This is the outer body of a small DC motor. It joins the two ends and returns the flux of a two-pole magnet inside it. Measure from the mounting face, z = 0, rearward.

- Front flange: 30.98 mm diameter, its rear shoulder at z = 6.5. Only the flange may touch the customer's plate. A 1.5 mm spring pin enters radially at z = 3, −90°.
- Magnet: z = 15 to 45. Gap field 0.8 T at 13.25 mm radius.
- Spinning winding: 28.9 mm diameter, z = 7.3 to 54.4.
- Brush gear: 29.4 mm diameter, z = 54.5 to 68. Its key is 2.8 mm wide and round-backed, centred at 14.6 mm radius, −60°, and reaches forward to z = 64.
- End shield: 32.98 mm diameter from z = 66, with a groove down to 32.4 mm at z = 68.4 to 69. It must never come out.

Limits: 40 mm diameter, 160 g. Indoor air, −30 to 100 °C. We need 30,000 a year.

The flux needs soft magnetic steel, so I take S235, turned from seamless tube because most of the inside is empty.

The bore over the winding is 29.5 mm, 0.3 mm clear all round. With 35 mm outside, the wall is 2.75 mm. It saturates beside the magnet: 0.8 × 13.25 / 2.75 = 3.9 T if the flux stayed within the magnet's length. The steel runs well past both magnet ends so that flux can spread. A 40 mm body would roughly double the mass and break the 160 g limit.

- The front seat is 31 mm, with a shoulder at 6.5 mm. The front edge stays 0.3 mm behind the mounting face.
- The chamber for the brush gear opens to 30 mm.
- The rear seat is 33 mm, from a shoulder at 66 mm. A 0.45 mm rim on the 1 mm wall left there is staked into the shield's groove.
- A 3 mm keyway, 2.5 mm deep in the rear shoulder, takes the key.

The outside is painted against rust.

CAD program (FreeCAD, mm):

```python
"""Housing, drawn as it is once the end shield is in and staked.
Turn it to the shape that staked = False gives: the mouth is open to 33 mm, and the rim stands 0.4 mm high on the rear face."""

import math
import FreeCAD as App
import Part
from FreeCAD import Vector

LEAD_IN = 0.3
BODY_D = 35
HOUSING_L = 69
NOSE_D, NOSE_L, SEAM_D, SEAM_W = 34.6, 7.5, 34.2, 0.9
FACE_PROUD = 0.3  # the flange stands out of the housing, so that the motor seats on it alone
GAP_BORE = 29.5
CHAMBER_BORE, CHAMBER_Z = 30, 54.5  # room for the brush gear
STAKE_D, STAKE_Z, STAKE_RIM_W = 32.4, 68.4, 0.45  # a rim on the rear face is upset into a groove of the end shield
LOCK_D = 1.5
LOCK_Z = 3
KEYWAY_D = 3
KEYWAY_R = 14.6
KEYWAY_Z = 63.5
FLANGE_D = 31
FLANGE_T = 6.5
SHIELD_D = 33
SHIELD_Z = 66
NOTCH_ANGLE = -60


def polar(r, angle, z=0):
    return Vector(r * math.cos(math.radians(angle)), r * math.sin(math.radians(angle)), z)


def half_section(*corners):
    """The sketch of a round piece, from its (radius, z) corners."""
    points = [Vector(x, 0, z) for x, z in corners]
    return Part.Face(Part.makePolygon(points + points[:1]))


STAKE_RIM_Z = HOUSING_L + (SHIELD_D - STAKE_D) / 2 * (HOUSING_L - STAKE_Z) / STAKE_RIM_W
staked = True

c, r, nose, front, rear = LEAD_IN, BODY_D / 2, NOSE_D / 2, FLANGE_D / 2, SHIELD_D / 2
step, rim = (CHAMBER_BORE - GAP_BORE) / 2, rear + STAKE_RIM_W
mouth = [(STAKE_D / 2, HOUSING_L), (STAKE_D / 2, STAKE_Z), (rear, STAKE_Z)] if staked else [(rim, HOUSING_L), (rim, STAKE_RIM_Z), (rear + c / 2, STAKE_RIM_Z), (rear, STAKE_RIM_Z - c / 2)]
section = half_section((front + c, FACE_PROUD), (nose - c, FACE_PROUD), (nose, FACE_PROUD + c), (nose, NOSE_L - SEAM_W), (SEAM_D / 2, NOSE_L - SEAM_W),
                       (SEAM_D / 2, NOSE_L), (r, NOSE_L), (r, HOUSING_L - c), (r - c, HOUSING_L), *mouth, (rear, SHIELD_Z), (CHAMBER_BORE / 2, SHIELD_Z), (CHAMBER_BORE / 2, CHAMBER_Z),
                       (GAP_BORE / 2, CHAMBER_Z - step), (GAP_BORE / 2, FLANGE_T), (front, FLANGE_T), (front, FACE_PROUD + c))
housing = section.revolve(Vector(0, 0, 0), Vector(0, 0, 1), 360)
housing = housing.cut(Part.makeCylinder(LOCK_D / 2, r / 2, Vector(0, -r, LOCK_Z), Vector(0, 1, 0)))
housing = housing.cut(Part.makeCylinder(KEYWAY_D / 2, SHIELD_Z - KEYWAY_Z, polar(KEYWAY_R, NOTCH_ANGLE, KEYWAY_Z)))

result = housing.removeSplitter()
Part.show(result)
```
